Behind the front plinth of a laboratory oven stands a vacuum pump. Its oil glass, filler and drain are reached through an opening 455 mm wide and 236 mm high, with corners of 2 mm radius. We need the cover for this opening, 300 a year.

It should lie flush with the plinth, with an even gap. At each end a ledge stands 1.5 mm behind the plinth's front face and reaches 39.5 mm into the opening. The ledges have M4 threads at the corners of a rectangle 400 x 182 mm, centred on the opening.

A fan rated at 160 m³/h blows room air over the pump's motor. Part of that air has to leave through the cover, while fingers must stay out. An earth tab with an 8 mm foot goes on the inside, 133 mm left of the middle, at mid height. People see the cover and may touch it.

Access, air and finger safety are what this cover has to combine. A flat sheet of 1.5 mm DC01 does so, turret-punched and powder-coated. Its thickness equals the ledges' setback, so it lies flush. At 453 x 234 mm it leaves a gap of 1 mm all round.

The air leaves through 45 slots of 30 x 5 mm, some 45 x 145 = 6500 mm² in all. A slot 5 mm wide keeps out a 12 mm test finger. One punch makes all the slots, which suits a turret better than cutting 45 outlines.

The slots stand in three columns of 15. The outer columns end 177 mm from the middle and the ledges begin at 188 mm, so no slot is covered. The plain strips between the columns leave room for the earth tab.

Four 4.5 mm holes take the M4 screws, and with these undone the opening is free between the ledges.

The model, in CadQuery:

```python
"""Pump cover."""

import cadquery as cq

T = 1.5
PANEL_R = 1
COVER = (453, 234)
COVER_SCREW_SPAN = (400, 182)
COVER_SLOT, COVER_SLOT_PITCH, COVER_SLOT_COUNT = (30, 5), (162, 10.4), (3, 15)
M4_CLEAR = 4.5

result = (
    cq.Workplane("XY")
    .rect(*COVER)
    .extrude(T)
    .edges("|Z")
    .fillet(PANEL_R)
    .pushPoints([(i * COVER_SCREW_SPAN[0] / 2, j * COVER_SCREW_SPAN[1] / 2) for j in (-1, 1) for i in (-1, 1)])
    .circle(M4_CLEAR / 2)
    .cutThruAll()
    # A field of like slots
    .rarray(*COVER_SLOT_PITCH, *COVER_SLOT_COUNT)
    .slot2D(*COVER_SLOT)
    .cutThruAll()
)
```
